This is the bearing housing at the root of a small crane's boom. It is welded between two side plates and turns on a fixed pin.

- The side plates are 8 mm thick, and their outer faces are 136 mm apart. The housing's ends must be level with them.
- A bronze bush is pressed in from each end. Each is 46 mm outside and 40 mm long, with a 58 mm flange that bears on the housing's end.
- The pin is 40 mm in diameter. Grease leaves it near the middle of the housing and must reach both bushes.
- The pivot carries up to 44 kN, while the boom swings slowly through 38°.
- Both bushes must be in line after welding.
- The holes in the side plates can be cut to suit, up to 90 mm.

Make 60 a year.

One tube through both plates keeps the two bushes in line better than two separate rings would. It also lets both seats be bored in one pass after the welding has done its pulling. A bore turned to 46 mm at the start would leave nothing to take off then, and the bushes could end up out of line. So I turn the housing with a 44 mm bore, which leaves 1 mm a side. It is welded in, and only then bored to 46 mm and chamfered again at both mouths.

I turn it from S355 hollow bar, which saves drilling out a solid one. The length is 136 mm, so the ends come level with the plates. The finished bore is 46 mm for the bushes. Their 80 mm together leave 56 mm free in the middle, and that space stores grease and feeds both.

The outside diameter is 70 mm. With a 1 mm chamfer the end face is still 68 mm across, so the 58 mm flange is fully supported and the weld stays clear of it. The finished wall is 12 mm, stiff enough to hold the bushes round. On the bushes, 44 kN is 44,000 / (2 × 40 × 40) = 14 MPa.

The model, in build123d:

```python
"""Boom hub."""

from collections import namedtuple
from build123d import *

Tube = namedtuple("Tube", "w h wall")  # rectangular hollow section, or a channel: back, leg, wall
MAIN_BUSH = (46, 40, 58)
BOOM = Tube(120, 160, 5)
CHEEK_T = 8
HUB_D = 70
BORING = 2  # left on the bore's diameter, and taken off after welding
HUB_L = BOOM.w + 2 * CHEEK_T
BOTTOM = (Align.CENTER, Align.CENTER, Align.MIN)
outside = HUB_D
inside = MAIN_BUSH[0] - BORING
length = HUB_L
edge = 1

with BuildPart() as part:
    Cylinder(outside / 2, length, align=BOTTOM)
    Hole(inside / 2)
    if edge:
        chamfer(part.edges().filter_by(GeomType.CIRCLE), edge)

result = part.part
```
